It houses the gears of a floor robot's side brush and guides the brush's shaft down through the floor. Datum: brush axis, x toward the second gear, z above the room's floor, mm.

- Shaft: acetal, 7.92 across at z = 23.1, tapering 0.6° a side to z = 10.7; 160 rpm.
- Its gear: 33.7 across, z = 23.1 to 26.5.
- Second gear: 33.5 across, top z = 31.1, on a fixed 2 mm steel pin at x = 19.4, whose lower end is at z = 21.5.
- A lid with the motor closes the top at z = 33.5.
- Chassis: bosses with tops at z = 31.9, x = -23.5 and 42.9; a hole 12.4 across below the shaft; the floor beneath rises to z = 20 at most.
- Jammed brush: 0.13 N m, 1.8 N at the bristles' tips.
- Hair, grit and damp from below.
- 200,000 a year.

The shaft could run in a pressed bush, but at 160 rpm and a few newtons a moulded bearing is enough and saves a part. So the case is PA6, which runs well against the acetal shaft.

Its sleeve reaches down to z = 11 and gives a bearing about 12 mm long, one and a half diameters, which keeps the brush from wobbling. The bore starts at 8.1 mm and tapers by 0.6° a side like the shaft. The clearance stays near 0.2 mm along its whole length, and the core pulls out freely. Outside, the sleeve is 12.3 mm across at its root and fits the chassis's hole closely, which leaves little way in for grit.

Above, two overlapping round pockets clear the gears by about 1 mm, inside 1.6 mm walls on a 2 mm floor. The pin stands in a blind hole of 2.05 mm. Two ears 1.6 mm thick rest on the bosses, and the screws pass through them. The mould parts at the rim and needs no slide.

The model, in CadQuery:

```python
"""Brush case. Its sleeve, which reaches down through the chassis, is the brush's bearing: one and a half diameters long, and drafted like the shaft."""

import math
import cadquery as cq

WALL = 2
DRAFT, DEEP_DRAFT = 1, 0.6
SCREW_HOLE = 3.2
BOSS = 6.5
PIN_HOLE = 2.05
FLOOR_Z = 11
PINION_TEETH = 12
AXLE_D = 8
MOULDED_BORE = AXLE_D + 0.1
BRUSH_STAGE = (0.5, 66)
BRUSH_CENTRES = BRUSH_STAGE[0] * (PINION_TEETH + BRUSH_STAGE[1]) / 2 - 0.1  # the teeth push the bearings 0.2 apart in their play, and keep a contact ratio of 1.3
BRUSH_CASE_R = 19.5
BRUSH_Z = 20.5
BRUSH_RIM = BRUSH_Z + 13
BRUSH_EARS, BRUSH_EAR_T = [(-23.5, 0), (BRUSH_CENTRES + 23.5, 0)], 1.6


def disc(d, z0, z1, x=0, draft=DRAFT):
    """A disc drawn from z0 to z1, full size at z0 and narrowing by the draft."""
    return cq.Workplane("XY", origin=(x, 0, z0)).circle(d / 2).extrude(z1 - z0, taper=draft)


def lead_in(d, face, x=0, size=0.3):
    """Chamfer at the mouth of a hole that runs down from a face."""
    return disc(d + 2 * size, face, face - (size + 0.1), x, 45)


def brush_plan(by, z0, z1):
    d = 2 * (BRUSH_CASE_R + by)
    return disc(d, z0, z1).union(disc(d, z0, z1, BRUSH_CENTRES))


def brush_ear(x):
    return (
        cq.Workplane("XY", origin=(x - math.copysign(1.5, x), 0, BRUSH_RIM))
        .slot2D(3 + BOSS + 0.5, BOSS + 0.5)
        .extrude(-BRUSH_EAR_T, taper=DRAFT)
    )


floor = BRUSH_Z + WALL

case = brush_plan(0, BRUSH_RIM, BRUSH_Z)
for x, _ in BRUSH_EARS:
    case = case.union(brush_ear(x))

case = (
    case.union(disc(AXLE_D + 4.3, BRUSH_Z, FLOOR_Z, draft=DEEP_DRAFT))
    .cut(brush_plan(-1.6, BRUSH_RIM, floor))
    .union(disc(AXLE_D + 3, floor, floor + 0.4))
    .union(disc(4.6, floor, floor + 0.4, BRUSH_CENTRES))
    .cut(disc(MOULDED_BORE, floor + 0.6, FLOOR_Z, draft=DEEP_DRAFT))
    .cut(disc(PIN_HOLE, floor + 1, BRUSH_Z + 0.95, BRUSH_CENTRES, 0))
    .cut(lead_in(MOULDED_BORE, floor + 0.4))
    .cut(lead_in(PIN_HOLE, floor + 0.4, BRUSH_CENTRES))
)

screw_holes = (
    cq.Workplane("XY", origin=(0, 0, BRUSH_RIM))
    .pushPoints(BRUSH_EARS)
    .circle(SCREW_HOLE / 2)
    .extrude(BRUSH_Z - BRUSH_RIM)
)

result = case.cut(screw_holes)
```
